Design the part that takes away the heat of two thermoelectric modules in a laboratory instrument.

- Datum: centre of its flat top face; y lengthwise.
- On top: two modules, 40 x 40, at y ±25. A plate above clamps them with four M3 screws at x ±25, y ±55.
- At one end: a fan, 60 x 60 x 25, blowing lengthwise. It has four screws on a 50 x 50 square, M3, and its frame's upper edge is level with the top face.
- Below: a support with four M4 screws at x ±25, y ±55. A flat sheet closes the underside.
- Heat: up to 72 W of electrical power, plus what the modules pump.
- Air: 62 m³/h free flow, room temperature.
- Quantity: 300 a year.

Air enters at one end and leaves at the other, so the section can be the same all along. That suits a finned extrusion in 6063-T6, sawn to 150, milled flat on top and then drilled and tapped in a jig. An extruded face of this width may be 0.2 out of flat, and the clamped modules want 0.05 or better; the section is ordered 0.5 higher to allow for the milling.

The section is 60 x 60, matching the fan. A 10 mm base spreads heat from the modules. Below it run six channels, 5 wide and 50 deep, between fins of 2. They give 6 x 105 x 150 = 0.095 m² of surface. At an assumed 35 W/m²K that is 3.3 W/K, or about 22 K for 72 W, and more with the pumped heat; to be tested.

The two outer ribs are 10 thick instead of 2. All screws lie at x ±25, in the middle of these ribs: M3 from the top and the fan's end, M4 from below. No thread breaks into an air channel.

The part in build123d (millimetres):

```python
"""Heat sink."""

from build123d import *

X, Y, Z = Vector(1, 0, 0), Vector(0, 1, 0), Vector(0, 0, 1)
CUT = Mode.SUBTRACT
HIGH = (Align.CENTER, Align.CENTER, Align.MAX)


def at(point, way=Z, x=None):
    """A place whose own z points along way."""
    return Plane(point, x_dir=x or (Y if abs(way.X) > 0.9 else X - way * way.X), z_dir=way).location


def grid(xs, ys, zs, way=Z):
    xs, ys, zs = [v if isinstance(v, (tuple, list, range)) else [v] for v in (xs, ys, zs)]
    return [at((x, y, z), way) for x in xs for y in ys for z in zs]


def both(half, middle=0):
    return (middle - half, middle + half)


def row(count, pitch, middle=0):
    return [middle + (k - (count - 1) / 2) * pitch for k in range(count)]


def within(frames, places):
    frames, places = [v if isinstance(v, list) else [v] for v in (frames, places)]
    return [frame * place for frame in frames for place in places]


def lifted(places, height):
    return within(places, Pos(0, 0, height))


UNF10, UNF14 = 4.826, 6.35  # 10-32 UNF and 1/4-28 UNF
UNF516 = 7.938  # 5/16-24 UNF
PITCH = {3: 0.5, 4: 0.7, 5: 0.8, 6: 1, 10: 1, 14: 1, 20: 1.5, UNF10: 0.794, UNF14: 0.907, UNF516: 1.058, 8: 2, 45: 4}


def floor_of(d, depth):
    """How deep the core hole of a blind thread goes."""
    return depth + 2.5 * PITCH[d]


FAN_T = 25
FAN_SCREWS = grid(both(25), both(25), FAN_T)
SINK = 60
SINK_L = 150
SINK_WALL = 10
COLD_SCREWS = grid(both(25), both(55), 0)
SINK_FEET = grid(both(25), both(55), -SINK, -Z)
SINK_FAN = at((0, SINK_L / 2, -SINK / 2), Y)


def block(xs, ys, zs, mode=Mode.ADD):
    with Locations((min(xs), min(ys), min(zs))):
        Box(*[abs(b - a) for a, b in (xs, ys, zs)], align=Align.MIN, mode=mode)


def drill(places, d, depth, start=0):
    """Holes that begin start below each place."""
    with Locations(*lifted(places, -start)):
        Cylinder(d / 2, depth, align=HIGH, mode=CUT)


def tap(places, d, depth, start=0):
    """Blind threads, with the drill's run-out below them."""
    drill(places, d, depth, start)
    drill(places, round(d - PITCH[d], 1), floor_of(d, depth), start)


with BuildPart() as part:
    block(both(SINK / 2), both(SINK_L / 2), (-SINK, 0))
    for x in row(6, 7):
        block(both(2.5, x), both(SINK_L / 2), (-SINK, -SINK_WALL), CUT)
    tap(within(SINK_FAN, FAN_SCREWS), 3, 7.5, FAN_T)
    tap(COLD_SCREWS, 3, 7.5)
    tap(SINK_FEET, 4, 9)

result = part.part
```
